We need a lid for a benchtop lab machine, over a 230 V power supply, a controller board and a moving cable chain. Origin at the machine's centre, x right, y back, heights from the top plate's underside, mm.
- The body below is 749 x 559 with 22 corner radii. The top plate inside the lid is 741 x 551 x 10.
- Six pillars with M3 threads end at height 48, at x = -310, 0, 310 and y = ±100.
- The tallest other part inside reaches 47.3. The bench bay allows 123.
- At the rear, a mains inlet with a 51.5 x 31 flange is centred at x = -22, height 30. A USB plug enters at x = 210, height 23.
- The supply gives off about 28 W (156 W out at 85% efficiency).
- Spills on top must not run in. It is wiped with 70% ethanol, at 15 to 35 °C.
- 150 a year; tooling for the whole machine is limited to €40,000.

At 150 a year, a lid of 749 x 559 doesn't justify an injection tool out of a €40,000 budget. It is pressure-formed in a hollow tool, trimmed and painted. ABS V0 is chosen because mains parts sit underneath.

The sheet starts at 4 mm. Forming stretches it to about 1.3 times its flat area, so the walls average 4 / 1.3 = 3 mm. The sides have 1° of draft to leave the tool.

The skirt hangs round the top plate and stops 0.5 above the body, so the lid rests on its six pillars and not on its rim. Countersunk M3 holes keep the top flat for wiping.

Apart from the screw holes, all openings are in the rear wall, but that alone doesn't keep spills out. With its 1° of draft the wall leans out toward its foot, so a spill that comes over a plain rear edge drips from the top of an opening onto its sill, 0.3 to 0.6 inside the face, and can run in beside the mains inlet. So the top has a raised bead, 5 high and 10 wide, along its rear edge and round both rear corners, to turn spills to the front and sides. Water stands up to about 4 deep on a level painted top before it spreads, so a lower bead could be overrun. The bead is formed hollow, with the same 3 mm wall, and brings the lid to height 56, well within the bay's 123. Only drops that land on the back of the bead, a strip about 6 wide, still run down the rear wall. The inlet's window is 54 x 33, at least 1 larger all round than the flange, and the USB window is 20 x 18. Twenty-four slots of 3.5 x 24 give about 20 cm² for the supply's heat.

CAD program (build123d, mm):

```python
"""Top cap. Heights count from the bench: the top plate's underside is at 597.

Many of the sizes and screws listed here, with their notes, belong to the machine's other parts."""

from build123d import *

UP, DOWN, FRONT, BACK, RIGHT, LEFT = Rot(0, 0, 0), Rot(180, 0, 0), Rot(90, 0, 0), Rot(-90, 0, 0), Rot(0, 90, 0), Rot(0, -90, 0)
ABOVE, BELOW = (Align.CENTER, Align.CENTER, Align.MIN), (Align.CENTER, Align.CENTER, Align.MAX)
CUT = Mode.SUBTRACT


def row(pitch, count=2, middle=0):
    return [middle + pitch * (k - (count - 1) / 2) for k in range(count)]


def grid(xs, ys, zs, face=UP, frame=UP):
    """A place at each x, y and z (one size or several), looking the way of face."""
    xs, ys, zs = (v if isinstance(v, (list, tuple)) else [v] for v in (xs, ys, zs))
    return [frame * Pos(x, y, z) * face for x in xs for y in ys for z in zs]


WIDTH, DEPTH, HEIGHT, CORNER_R = 749, 559, 648, 22
BASE_TOP = 56
FRAME_Z = 597
BASE_SKIN = 8
FRAME_T = 10
CAP_WALL = 3
CAP_DRAFT = 1
BEAD_H, BEAD_W, BEAD_IN = 5, 10, 2  # the bead stands this far in from the rear face
FRAME_TOP = FRAME_Z + FRAME_T
POST_FACE = 52
SHEET = 1.5
BRACKET_T = 2
DIAGONAL = Rot(0, 0, 45)
DECK_T = 4
PLACE_PITCH = 101
LOCATOR_T = 1.5
LEAF_X = (22.5, 40)
LEAF_T = 0.5
LEAF_WASHER_T = 0.3
STRIPPER_Z = 208
BLOCK_Z = 212
BLOCK_TOP = 234
SEAL_TOP = 240
PISTON_HEAD = 5
ASPIRATE, BLOW_OUT, EJECT = 16, 2, 13  # 16 of stroke draws 28 microlitres; the stripper runs down to the nozzles' ends
PISTON_Z = SEAL_TOP + EJECT + BLOW_OUT
DRIVE_Z, DRIVE_TOP, NUT_L, PLATE = PISTON_Z + PISTON_HEAD, PISTON_Z + 31, 18, 10
MOTOR_PLATE_Z = DRIVE_TOP + NUT_L + ASPIRATE
BLOCK_Y = (-45, 48)
STRIPPER_COLUMNS = grid(row(118), row(54), 0)
GRIPPER_X = -150
SLIDE_Y, SLIDE_TOP, MAST_X, MAST_Y, MAST_TOP = (48, 56), 390, (-195.3, 84.3), (72, 90), 490.3
SLIDE_SCREW_X = row(118) + row(44)
NECK_X = -39
LEG_X, LEG_Z = (-190.3, -96), 148.7  # the mast's leg closes the gripper housing at the rear
OVERRUN = 2
LIFT_Y = 38
SHELF_Z = SLIDE_TOP + PLATE + NUT_L + OVERRUN
COVER_WALL = 2.5
COVER_SCREW_Y = 78
JAW_BASE_Z = 234
JAW_X = (-14, 40)
JAW_Z = 219.25
JAW_T = 9.5
JAW_RUNNER_Y = 25
FINGER_T = 2.5
RAILS = {20: (17.5, 60, 6, 9.5, 8.5), 15: (10, 40, 3.5, 6, 4.5), 9: (6.5, 20, 3.5, 6, 3.5)}  # width: height, pitch, hole, counterbore, its depth
RUNNERS = {20: (77.5, 44, 4.6, 30, 36, 32, 5, 6), 15: (58.8, 32, 4, 16, 25, 25, 3, 4), 9: (28.9, 20, 2, 10, 10, 15, 3, 3)}  # length, width, gap, top, pitches, thread, depth
MOTORS = {23: (56.4, 56, 47.14, 38.1), 17: (42.3, 48, 31, 22)}  # NEMA size: side, length, screw pitch, pilot
END_STOP = 10
TIE_ARM = 9
BELT_T = 1.2
CHAIN_R = 28
CHAIN_H = 15
CHAIN_END = 20
X_CENTRES = 672
Y_CENTRES = 390
BEAM_Y = (58, 78)
BEAM_Z = (491, 567)
X_RAIL_Z = 553
X_BELT_Z = 519
FOOT_T = 30
Y_MOTOR_Y = 225
MOTOR_BLOCK_H = 35
SPACER_L = 8
IDLER_L = 13
X_IDLER = Pos(-X_CENTRES / 2, BEAM_Y[0], X_BELT_Z) * FRONT
Y_IDLER = Pos(0, Y_MOTOR_Y - Y_CENTRES, FRAME_Z) * Rot(0, 0, 90) * DOWN
CLAMP_T = 12
ARM_L = 110
ARMS = grid(row(716), BEAM_Y[0], 511, FRONT)
ANCHOR_X, Y_CHAIN_Y, CHAIN_SPAN = 278, -88, 2 * CHAIN_R + CHAIN_H + 1
TOWER_X = ANCHOR_X - CHAIN_SPAN
TRAY_X = (-270, 25)
TRAY_Y = (125, 268)
INLET = Pos(-22, TRAY_Y[1], 627) * BACK * Rot(0, 0, 90)
BOARD_T = 1.6
BOARD_LIFT = 6
MAIN_BOARD = Pos(155, 229, FRAME_TOP + BOARD_LIFT)
USB_X = 55
CAP_PILLARS = grid(row(310, 3), row(200), HEIGHT - CAP_WALL)
VENTS = [(x, 628, 3.5, 24, 1.5) for x in row(10, 6, -310) + row(10, 12, 110) + row(10, 6, 310)]  # x, z, width, height, corner
CAP_WINDOWS = [(INLET.position.X, INLET.position.Z, 54, 33, 3), (MAIN_BOARD.position.X + USB_X, 620, 20, 18, 3), *VENTS]
CAP, BUTTON, SUNK, PAN, THUMB = "ISO4762 M", "ISO7380 M", "ISO10642 M", "ISO7045 M", "thumb screw M"
CLEARANCE, COUNTERBORE = {2: 2.2, 3: 3.4, 4: 4.5, 5: 5.5, 6: 6.6}, {3: 6.5, 4: 8, 5: 10, 6: 11}
SCREWS = {
    "Post screw": (CAP, 6, 25, BASE_SKIN - 1, grid(43.5, row(32), BASE_TOP, DOWN, DIAGONAL)),
    "Frame screw": (CAP, 6, 25, FRAME_T, grid(43.5, row(32), FRAME_Z, UP, DIAGONAL)),
    "Strip screw": (BUTTON, 3, 6, SHEET, grid(POST_FACE - SHEET, row(18), row(200, 3, 275), RIGHT, DIAGONAL)),
    "Fascia screw": (BUTTON, 4, 10, SHEET, grid(row(170, 3), 10.5, FRAME_Z, DOWN)),
    "Cap screw": (SUNK, 3, 8, CAP_WALL, CAP_PILLARS),
    "Deck screw": (BUTTON, 5, 10, DECK_T / 2, grid((-290, 206), (-225, 116), BASE_TOP)),
    "Locator screw": (BUTTON, 4, 6, LOCATOR_T, grid(0, row(PLACE_PITCH), 0)),
    "Leaf screw": (PAN, 2, 2, LEAF_T + LEAF_WASHER_T, grid(row(10, 2, sum(LEAF_X) / 2), 52, LOCATOR_T)),  # the washer keeps its tip off the deck
    "X rail screw": (CAP, 5, 20, 9, grid(row(RAILS[20][1], 12), 0, 0)),
    "Y rail screw": (CAP, 5, 18, 9, grid(row(RAILS[20][1], 5), 0, 0)),
    "Lift rail screw": (CAP, 3, 12, 5.5, grid(row(RAILS[15][1], 5), 0, 0)),
    "Jaw rail screw": (CAP, 3, 10, 3, grid(row(RAILS[9][1], 5), 0, 0)),
    "X runner screw": (CAP, 5, 18, 12.8, grid(*map(row, RUNNERS[20][4:6]), RUNNERS[20][3])),
    "Y runner screw": (CAP, 5, 35, FOOT_T, grid(*map(row, RUNNERS[20][4:6]), RUNNERS[20][3])),
    "Lift runner screw": (CAP, 3, 8, 4.5, grid(*map(row, RUNNERS[15][4:6]), RUNNERS[15][3])),
    "Jaw runner screw": (CAP, 3, 12, JAW_T, grid(*map(row, RUNNERS[9][4:6]), RUNNERS[9][3])),
    "Beam screw": (CAP, 6, 25, 13.5, grid(0, BEAM_Y[1], (544, 558), FRONT)),
    "Motor screw": (CAP, 4, 10, 5, grid(row(MOTORS[23][2]), row(MOTORS[23][2]), 0, DOWN)),
    "Jaw motor screw": (CAP, 3, 10, 6, grid(row(MOTORS[17][2]), row(MOTORS[17][2]), 0)),
    "Motor block screw": (CAP, 5, 12, 4.5, grid(0, row(43), MOTOR_BLOCK_H)),
    "X idler screw": (CAP, 5, 50, SPACER_L + IDLER_L, [X_IDLER]),
    "Y idler screw": (CAP, 5, 40, SPACER_L + IDLER_L, [Y_IDLER]),
    "Clamp screw": (CAP, 3, 30, 24, grid(row(8), CLAMP_T / 2, 0)),
    "Belt screw": (CAP, 3, 20, CLAMP_T + BELT_T, grid(row(21), -BELT_T, (7, 24), BACK)),
    "Trough screw": (BUTTON, 5, 10, BRACKET_T, [p * Pos(0, 0, ARM_L) for p in ARMS]),
    "Chain screw": (BUTTON, 3, 5, 2.5, grid(-CHAIN_END / 2, row(8), 0)),
    "Anchor screw": (BUTTON, 4, 10, BRACKET_T, grid(ANCHOR_X + 14, row(18, 2, Y_CHAIN_Y + 18), FRAME_TOP)),
    "Tower screw": (BUTTON, 4, 10, BRACKET_T, grid(row(12, 2, TOWER_X - 20), sum(BEAM_Y) / 2, BEAM_Z[1])),
    "Tow bracket screw": (BUTTON, 4, 10, BRACKET_T, grid(NECK_X, MAST_Y[0], row(12, 2, X_RAIL_Z), FRONT)),
    "End stop screw": (BUTTON, 5, 16, END_STOP + 1, [UP]),
    "Shelf screw": (CAP, 5, 30, MAST_Y[1] - MAST_Y[0], grid((-177, -153, -60, 40), MAST_Y[0], SHELF_Z + PLATE / 2, BACK)),
    "Nut screw": (CAP, 3, 10, 4, [Rot(0, 0, a) * Pos(10, 0) for a in range(45, 360, 90)]),
    "Nut bracket screw": (CAP, 4, 20, PLATE, grid(row(34), sum(SLIDE_Y) / 2 - LIFT_Y, -PLATE)),
    "Block screw": (CAP, 4, 12, 3.6, grid(SLIDE_SCREW_X, SLIDE_Y[0], (BLOCK_Z + 6, BLOCK_TOP - 6), BACK)),
    "Motor plate screw": (CAP, 4, 12, 3.6, grid(SLIDE_SCREW_X, SLIDE_Y[0], MOTOR_PLATE_Z + PLATE / 2, BACK)),
    "Seal plate screw": (CAP, 3, 8, 2.5, grid(row(30, 4), row(80), BLOCK_TOP)),
    "Piston plate screw": (CAP, 3, 12, 7.5, grid(row(120), row(74), DRIVE_Z) + grid(row(50), row(79), DRIVE_Z)),
    "Stripper screw": (SUNK, 3, 10, BLOCK_Z - STRIPPER_Z, [p * Pos(0, 0, BLOCK_Z) * DOWN for p in STRIPPER_COLUMNS]),
    "Housing screw": (BUTTON, 3, 8, COVER_WALL, grid(row(80), BLOCK_Y[0], MOTOR_PLATE_Z + PLATE / 2, FRONT)),
    "Thumb screw": (THUMB, 3, 8, COVER_WALL, grid(9, BLOCK_Y[0], 226, FRONT)),
    "Jaw base screw": (CAP, 4, 16, 8, grid((-26, 30), SLIDE_Y[0], JAW_BASE_Z + PLATE / 2, BACK)),
    "Finger screw": (SUNK, 3, 8, FINGER_T, grid(row(9), JAW_Z, 0)),
    "Spring screw": (CAP, 3, 16, 9, grid(JAW_X[0], JAW_RUNNER_Y, 0, LEFT)),
    "Shell screw": (SUNK, 3, 8, COVER_WALL + 0.2, grid((-29, 40), COVER_SCREW_Y, LEG_Z, DOWN) + grid(MAST_X[0] - GRIPPER_X, COVER_SCREW_Y, 476, LEFT) + grid(50, COVER_SCREW_Y, MAST_TOP)),
    "Cover screw": (SUNK, 3, 8, COVER_WALL + 0.2, grid(MAST_X[1], COVER_SCREW_Y, (275, 470), RIGHT) + grid(16, COVER_SCREW_Y, MAST_TOP)),
    "Panel screw": (SUNK, 3, 8, COVER_WALL + 0.2, grid(LEG_X[0] - GRIPPER_X, COVER_SCREW_Y, (185, 300), LEFT) + grid(MAST_X[0] - GRIPPER_X, COVER_SCREW_Y, 448, LEFT)),
    "Tray screw": (BUTTON, 4, 10, BRACKET_T, grid((TRAY_X[0] + 8, TRAY_X[1] - 8), (133, 250), FRAME_TOP)),
    "Supply screw": (BUTTON, 3, 4, BRACKET_T, grid(row(117), row(77), 0, DOWN)),  # the supply takes 2 of screw at most
    "Board screw": (BUTTON, 3, 6, BOARD_T, [UP]),
    "Mount screw": (BUTTON, 3, 6, 2, grid(TIE_ARM, 0, 0)),
    "Short mount screw": (BUTTON, 3, 5, 2, grid(TIE_ARM, 0, 0)),  # its thread is blind in the base's skin
}


def holes(places, d, z0, z1):
    with Locations([p * Pos(0, 0, z0) for p in places]):
        Cylinder(d / 2, z1 - z0, align=ABOVE, mode=CUT)


def spots(screw, frames=(UP,)):
    return [frame * p for frame in frames for p in SCREWS[screw][4]]


def cleared(screw, frames=(UP,), sink=0):
    standard, d, _, grip, _ = SCREWS[screw]
    holes(spots(screw, frames), CLEARANCE[d], 0, grip)
    if sink:
        holes(spots(screw, frames), COUNTERBORE[d], grip, grip + sink)
    if standard == SUNK:
        with Locations([p * Pos(0, 0, grip) for p in spots(screw, frames)]):
            Cone(0, 1.12 * d, 1.12 * d, align=BELOW, mode=CUT)


def cap_body(inset=0):
    with BuildPart() as body:
        with BuildSketch(Plane.XY.offset(FRAME_Z + 0.5)):
            RectangleRounded(WIDTH - 2 * inset, DEPTH - 2 * inset, CORNER_R - inset)
        extrude(amount=HEIGHT - FRAME_Z - 0.5 - inset, taper=CAP_DRAFT)
        fillet(body.edges().group_by(Axis.Z)[-1], 5 - inset)
    return body.part


def rear_bead(inset=0):
    """Runs along the rear edge and round its corners, and turns spills to the front and sides."""
    with BuildPart() as bead:
        with BuildSketch(Plane.XY.offset(HEIGHT - 2 * CAP_WALL)):
            for edge, mode in ((BEAD_IN + inset, Mode.ADD), (BEAD_IN + BEAD_W - inset, CUT)):
                RectangleRounded(WIDTH - 2 * edge, DEPTH - 2 * edge, CORNER_R - edge, mode=mode)
            with Locations((0, inset - 2 * CORNER_R)):
                Rectangle(WIDTH, DEPTH, mode=CUT)  # the front and most of the sides stay open
        extrude(amount=2 * CAP_WALL + BEAD_H - inset)
        fillet(bead.edges().group_by(Axis.Z)[-1], 4 - inset)
    return bead.part


with BuildPart() as cap:
    add(cap_body())
    add(rear_bead())
    add(cap_body(CAP_WALL), mode=CUT)
    add(rear_bead(CAP_WALL), mode=CUT)  # the formed sheet is hollow under its bead
    with BuildSketch(Plane.XZ.offset(-DEPTH / 2)):  # inlet, USB plug and vents lie at the rear
        for x, z, wide, high, corner in CAP_WINDOWS:
            with Locations((x, z)):
                RectangleRounded(wide, high, corner)
    extrude(amount=2 * CAP_WALL, mode=CUT)
    cleared("Cap screw")

result = cap.part
```
